- One of two equal supports that hold an electrics cabinet above the deck of a tracked robot.
- Datum: vehicle centreline, deck surface, middle of the cabinet's frame. Each support stands on its own side.
- Frame: steel tube 40 square, 290 long overall, underside 77 above the deck. Its two cross tubes take up the first and last 40 mm of that length; the support is welded under them.
- Deck fixing: M8 threads, 132 from the centreline, 75 before and behind the middle. Screws go in from above. The hull is 143 wide each side.
- Cable glands stand on the deck up to 60 from the centreline.
- Load: cabinet 32 kg, centre of mass 487 above the deck, 1 g sideways.
- Rain and mud. Ten a year.

A sideways jolt gives 314 N × 0.487 m = 153 N m. Over screws 264 apart that lifts one side with 580 N.

A Z bent from 3 mm S235 does the job in one piece: a foot on the deck, a web 77 high, and a 28 mm top flange turned inwards for the welds. The web stands at 107 to 110, which leaves room for a screw head at 132. The foot then bends over 22 mm: 12.8 N m. If only 60 mm of length works at each screw, that is 71 MPa.

The piece runs the frame's full 290, so it meets both cross tubes. The screws, at 75 each way, lie between those tubes, so a key reaches them from above. The top flange ends 82 from the centreline, clear of the glands. The web has a window of 150 × 36.

CAD program (CadQuery, mm):

```python
"""Cabinet stand."""

import cadquery as cq

DECK_Z = 325
HULL_IN = 140
HULL_T = 3
HULL_BEND = 3
HULL_OUT = HULL_IN + HULL_T
RAIL = 16
RAIL_Y = HULL_IN - RAIL / 2
STAND_BOLT_XS = (310, 460)
CAB_Z0 = 442
RACK_X0 = 240
RACK_X1 = 530
RACK_SQ = 40
STAND_WEB_Y, STAND_TOP, STAND_T = 107, 28, 3
STAND_WINDOW_L, STAND_WINDOW_H = 150, 36
CLEAR = {3: 3.4, 4: 4.5, 5: 5.5, 6: 6.6, 8: 9, 10: 11}

RACK_MID = (RACK_X0 + RACK_X1) / 2


def make_cabinet_stand():
    high, foot = CAB_Z0 - RACK_SQ - DECK_Z, HULL_OUT + 2
    web_out = STAND_WEB_Y + STAND_T
    top_in = STAND_WEB_Y - STAND_TOP + STAND_T

    stand = (
        cq.Workplane("YZ", origin=(RACK_X0 - RACK_MID, 0, 0))
        .polyline([
            (top_in, high - STAND_T),
            (STAND_WEB_Y, high - STAND_T),
            (STAND_WEB_Y, 0),
            (foot, 0),
            (foot, STAND_T),
            (web_out, STAND_T),
            (web_out, high),
            (top_in, high),
        ])
        .close()
        .extrude(RACK_X1 - RACK_X0)
    )
    for y, z, radius in (
        (STAND_WEB_Y, high - STAND_T, HULL_BEND),
        (web_out, high, HULL_BEND + STAND_T),
        (web_out, STAND_T, HULL_BEND),
        (STAND_WEB_Y, 0, HULL_BEND + STAND_T),
    ):
        stand = stand.edges(cq.selectors.NearestToPointSelector((0, y, z))).fillet(radius)

    stand = (
        stand.copyWorkplane(cq.Workplane("XY", origin=(0, 0, STAND_T)))
        .pushPoints([(x - RACK_MID, RAIL_Y) for x in STAND_BOLT_XS])
        .hole(CLEAR[8], STAND_T)
    )

    window = (
        cq.Workplane("XZ", origin=(0, STAND_WEB_Y, high / 2))
        .rect(STAND_WINDOW_L, STAND_WINDOW_H)
        .extrude(-STAND_T)
        .edges("|Y")
        .fillet(12)
    )
    return stand.cut(window)


result = make_cabinet_stand()
```
